This beam crosses the dredge above the well and carries the hoist sheave between two pairs of legs. Measure from the middle of the span, at the level of the seats. A seat plate is centred 500 mm to each side; each is 170 mm long and 240 mm wide. End plates welded to the beam also have to stand on the seats.

The sheave's centre is 168 mm in front of the beam's front face and 33 mm above the seats. Two lugs welded to that face, 32 mm either side of the middle, hold it. With the hoist stalled, both rope falls press the sheave down with 21.4 kN.

A limit switch hangs under the beam on two M5 screws, 48 and 112 mm left of the middle. It stays outdoors over water. Twenty a year.

The load bends the beam and, because the sheave hangs in front, twists it too. That calls for a closed section, so I saw a 60 × 120 × 8 mm hollow section in S355 and stand it on edge.

Bending is 21.4 × 1.0 / 4 = 5.35 kN m, or about 81 MPa. The sheave is 198 mm from the beam's axis, so each end takes 21.4 × 0.198 / 2 = 2.1 kN m of twist, about 23 MPa in shear. An open IPE 120 section would be more than a hundred times softer in twist.

At 1,040 mm long, the beam ends 20 mm past the seat centres, which leaves 65 mm of seat for each end plate. The 8 mm wall takes the switch's M5 threads directly, so no nuts are needed inside the tube.

The model, in OpenSCAD:

```openscad
// Top beam. The origin is in the middle of the span, on the beam's axis, 60 above the seats.
// z runs along the beam to the right, y up and x to the back; so UP below points right, and FORE points down.

$fn = 96;
eps = 0.01;

BEAM = [60, 120, 8];
BEAM_L = 1040;
SWITCH_X = -80;
SWITCH_SCREWS = [[-32, 0], [32, 0]];
UP = [0, 0, 1];
FORE = [0, -1, 0];

module rounded_rectangle(width, height, r) {
    offset(r = r)
        square([width - 2 * r, height - 2 * r], center = true);
}

// EN 10219 hollow section.
module box_section(width, height, wall) {
    difference() {
        rounded_rectangle(width, height, 2 * wall);
        rounded_rectangle(width - 2 * wall, height - 2 * wall, wall);
    }
}

// Holes square to the XY plane, to a depth under it.
module holes(points, d, depth) {
    for (p = points)
        translate([p[0], p[1], -depth - eps])
            cylinder(d = d, h = depth + 2 * eps);
}

difference() {
    linear_extrude(height = BEAM_L, center = true)
        box_section(BEAM[0], BEAM[1], BEAM[2]);
    translate(BEAM[1] / 2 * FORE + SWITCH_X * UP)
        rotate([90, 0, 0])
            rotate([0, 0, 90])
                holes(SWITCH_SCREWS, 5, BEAM[2]);
}
```
